A boom made of four laced steel strips must be kept in its W shape by collars that slide along it. Design the one whose string reel sits on the +x side.

Datum: the boom's axis, with y along the boom from the collar's lower end. The strips are 2.3 mm thick with their lacing. The W's corners lie at x = 0 and ±37.3 with z = 11.1, and at x = ±18.7 with z = -11.1. A felt pad, 10 x 31 x 5 mm, presses on the middle ridge.

A string from below is tied to the collar at x = 0, z = 15. The next string leaves above at the same place. It comes from a 46 mm square reel centred at x = 29, y = 24 on a face at z = 26, held by four 2.2 mm screws on a 34 mm square.

Packed collars follow every 35 mm, the next ones with reels on -x. Strings pull lightly. 15 a year.

The collar must slide without jamming although its strings pull 15 mm off the axis. Of a sleeve 35 mm long, 31 mm guide, as each mouth widens over 2 mm. It cocks only if friction exceeds 31 / (2 x 15) = 1.03, far above nylon on ribbon. So the W-shaped sleeve takes the whole pitch of 35 mm.

Its slit is 3 mm wide for 2.3 mm strips, inside 3 mm walls. Both mouths widen by 1 mm a side over 2 mm, so the lacing doesn't catch. A body 23 mm long ties the W together. Two 9 mm studs at x = ±39 run the full 35 mm and meet the next collar when packed.

The reel's shelf lies wholly on one side and overhangs the upper end by 12 mm, where the next collar has nothing. A groove over the ridge holds two 5 mm bars, one to tie the lower string to, one for the upper string to run under. Sintered PA12 makes sleeve, bars and pad pocket in one piece.

The part in CadQuery (millimetres):

```python
"""Outer collar."""

import math
import cadquery as cq

PILOT = {2.2: 1.8, 2.9: 2.3, 3.5: 2.8, 4.2: 3.3}                           # tapping screw: pilot hole


def grid(xs, ys):
    return [(x, y) for x in xs for y in ys]


def both(size):
    return (-size, size)


def mirrored(half):
    return [*half, *((-x, y) for x, y in reversed(half))]


ROOM = 18
REEL_Z = 26
STRIP_W = 25
STRIP_T = 1
RIBBON_T = 0.65
OPEN_ANGLE = 40
LAYER = STRIP_T + 2 * RIBBON_T
SLEEVE_W = STRIP_W + 2 * RIBBON_T
SLIT_W = 3
SLIT_LEAD, COLLAR_LEAD = 1, 2                        # a slit's mouths widen by the first; in a collar, over the second
COLLAR_PITCH, COLLAR_BODY = 35, (6, 29)
COLLAR = mirrored([(26, -22), (48, 3), (48, ROOM)])
PAD = (10, 31, 5)
PAD_Z = 9.3
KEEL, BUMPERS = mirrored([(9, -36), (20, -20)]), mirrored([(39, 0)])
STRING_D, STRING_Z, STRING_GROOVE, STRING_BAR = 1, 15, 2.5, 5      # the strings run close over the ridge
BAR_Y, BAR_Z = 3, STRING_Z + (STRING_D + STRING_BAR) / 2
REEL = 46
REEL_X = 29
REEL_SCREWS = grid(both(17), both(17))


def across(y):
    """A workplane across the collar, at a place along it."""
    return cq.Workplane("XZ", origin=(0, y, 0))


def block(x, y, z):
    size = [b - a for a, b in (x, y, z)]
    return cq.Workplane("XY").box(*size, centered=False).translate((x[0], y[0], z[0]))


def strip_pitch(angle):
    return SLEEVE_W * math.sin(math.radians(angle)) + LAYER * math.cos(math.radians(angle))


def zigzag_slit(y, more=0):
    """The W-shaped slit's outline, wider by so much on each side."""
    pitch = strip_pitch(OPEN_ANGLE)
    top = pitch / 2 / math.tan(math.radians(OPEN_ANGLE))
    r = SLIT_W / 2 + more
    s, c = r * math.sin(math.radians(OPEN_ANGLE)), r * math.cos(math.radians(OPEN_ANGLE))
    inner = r / math.sin(math.radians(OPEN_ANGLE))
    return (
        across(y)
        .moveTo(-2 * pitch - c, top - s)
        .lineTo(-pitch - c, -top - s)
        .threePointArc((-pitch, -top - r), (-pitch + c, -top - s))
        .lineTo(0, top - inner)
        .lineTo(pitch - c, -top - s)
        .threePointArc((pitch, -top - r), (pitch + c, -top - s))
        .lineTo(2 * pitch + c, top - s)
        .threePointArc((2 * pitch + s, top + c), (2 * pitch - c, top + s))
        .lineTo(pitch, -top + inner)
        .lineTo(c, top + s)
        .threePointArc((0, top + r), (-c, top + s))
        .lineTo(-pitch, -top + inner)
        .lineTo(-2 * pitch + c, top + s)
        .threePointArc((-2 * pitch - s, top + c), (-2 * pitch - c, top - s))
        .close()
    )


def slit_mouth(outside, inside):
    """The lead-in at one mouth of the slit."""
    wires = [zigzag_slit(outside, SLIT_LEAD).val(), zigzag_slit(inside).val()]
    return cq.Workplane(obj=cq.Solid.makeLoft(wires, True))


side = 1

long = (0, COLLAR_PITCH)
x = side * REEL_X

collar = (
    across(COLLAR_BODY[0])
    .polyline(COLLAR).close()
    .extrude(COLLAR_BODY[0] - COLLAR_BODY[1])
    .edges("|Y").fillet(3)
)
collar = (
    collar
    .union(across(0).polyline(KEEL).close().extrude(-COLLAR_BODY[1]))
    .union(zigzag_slit(0, 3).extrude(-COLLAR_PITCH))
    .union(block(both(PAD[0] / 2 + 3), long, (PAD_Z - 3, ROOM)))
    .union(across(0).pushPoints(BUMPERS).circle(9 / 2).extrude(-COLLAR_PITCH))
)

reel_seat = (
    block((x - REEL / 2, x + REEL / 2), (1, REEL + 1), (ROOM + 1, REEL_Z))
    .edges("|Z").fillet(6)
)
collar = collar.union(reel_seat).union(block((x - 16, x + 14), COLLAR_BODY, (ROOM - 1, REEL_Z)))

# A groove for the limit string over the boom's ridge, with bars across it that the string runs under or is tied to.
string_bars = (
    cq.Workplane("YZ")
    .pushPoints(grid((BAR_Y, COLLAR_PITCH - BAR_Y), (BAR_Z,)))
    .circle(STRING_BAR / 2)
    .extrude(4, both=True)
)
collar = (
    collar
    .cut(block(both(STRING_GROOVE / 2), long, (STRING_Z - 0.7, REEL_Z)))
    .union(string_bars)
)

reel_holes = (
    cq.Workplane("XY", origin=(x, REEL / 2 + 1, ROOM + 1))
    .pushPoints(REEL_SCREWS)
    .circle(PILOT[2.2] / 2)
    .extrude(REEL_Z - ROOM - 1)
)
collar = (
    collar
    .cut(reel_holes)
    .cut(zigzag_slit(0).extrude(-COLLAR_PITCH))
    .cut(slit_mouth(0, COLLAR_LEAD))
    .cut(slit_mouth(COLLAR_PITCH, COLLAR_PITCH - COLLAR_LEAD))
    .cut(block(both(PAD[0] / 2), long, (PAD_Z - 1, PAD_Z + PAD[2])))
)

result = collar
```
